- The fixed core of a small outrunner motor: it carries the bearings and the wound stator and bolts to a drone's frame. Datum: frame's top face at z = 0, on the motor's axis.
- Two ball bearings, 3 x 8 x 4 mm. The lower one's bottom face is at z = 1, the upper one's top face at z = 10.8. They must stay put in a warm motor.
- Stator stack: bore 9.65 mm, from z = 5.6 to 10.6, with a 0.2 mm air gap between it and the rotor. Copper reaches down to z = 4.8 at radius 6.6 mm and 4.3 at 9.8 mm, and to z = 3.8 at radius 8.5 to 9.5 mm.
- Three 1.6 mm leads, side by side, leave toward +x at z = 1.6.
- Frame: four holes for M2 screws on a 12 mm circle, at 45° to x. Two tips reach z = 3.5; the other two, which also hold a soft foot under the frame, reach z = 2.7, or 3.5 with the foot squeezed flat.
- Load: 6 N upward on the lower bearing, 0.083 N·m on the stator.
- Yearly need: 12,000.

Bearings and stator have to share one axis within a 0.2 mm air gap, so this is a turned part with both bearing seats and the stator's seat cut in one chucking.

The bearings press in from both ends against a step 1.8 mm thick with a 6.6 mm bore. Upward thrust on the lower bearing pushes it against that step, so the press fit does not carry it. The seats are 7.988 mm, 0.012 mm tight. That alone does not keep every bearing put in a warm motor: an N6 seat may be 7.993 mm and a class P5 ring 7.995 mm, which leaves 0.002 mm, and aluminium outgrows steel by that much on 8 mm in about 20 K. Both outer rings are therefore pressed in with a thin film of retaining compound, good for 150 °C, on the seat. It is kept off the shields, since compound among the balls would lock the bearing.

The stator slides on a 9.6 mm seat, which leaves 0.05 mm on the diameter for bonding compound, and stands on an 11 mm collar. Only 0.8 mm of wall remains between bearing and stator, which is why the alloy is 7075-T6.

The flange is 17 mm across and 3.3 mm thick, 0.5 mm below the lowest copper. It gives the M2 screws their thread. Four scallops milled between the screws take out weight, and the leads leave through one of them.

The model, in CadQuery:

```python
"""Motor base."""

import cadquery as cq

M2 = 2
MOTOR_PCD = 12  # 12 x 12 crosswise M2 motor pattern
BASE_D, BASE_T, BASE_H = 17, 3.3, 10.8
SCALLOP_D, SCALLOP_R = 8, 10.2
SEAT_D, COLLAR_D, COLLAR_Z = 9.6, 11, 4.7
BEARING_W = 4
BEARING_Z, STEP_D, BEARING_SEAT_D = (1, BASE_H - BEARING_W), 6.6, 7.988  # the middle of an 8 N6 seat; retaining compound holds the rings when warm
LEAD_IN = 0.3
STATOR_Z = 5.6

seat, bore, low, high = SEAT_D / 2, BEARING_SEAT_D / 2, BEARING_Z[0] + BEARING_W, BEARING_Z[1]
base = (
    cq.Workplane("XZ")
    .polyline([(bore + LEAD_IN, 0), (BASE_D / 2, 0), (BASE_D / 2, BASE_T), (seat, BASE_T), (seat, COLLAR_Z), (COLLAR_D / 2, COLLAR_Z),
               (COLLAR_D / 2, STATOR_Z), (seat, STATOR_Z), (seat, BASE_H - LEAD_IN), (seat - LEAD_IN / 2, BASE_H),
               (bore + LEAD_IN / 2, BASE_H), (bore, BASE_H - LEAD_IN), (bore, high), (STEP_D / 2, high), (STEP_D / 2, low),
               (bore, low), (bore, LEAD_IN)])
    .close()
    .revolve(360, (0, 0), (0, 1))
)
scallops = (  # the leads leave through one of these
    cq.Workplane("XY").polarArray(SCALLOP_R, 0, 360, 4).circle(SCALLOP_D / 2).extrude(BASE_T)
)
motor_holes = cq.Workplane("XY").polarArray(MOTOR_PCD / 2, 45, 360, 4).circle(M2 / 2).extrude(BASE_T)

result = base.cut(scallops).cut(motor_holes)
```
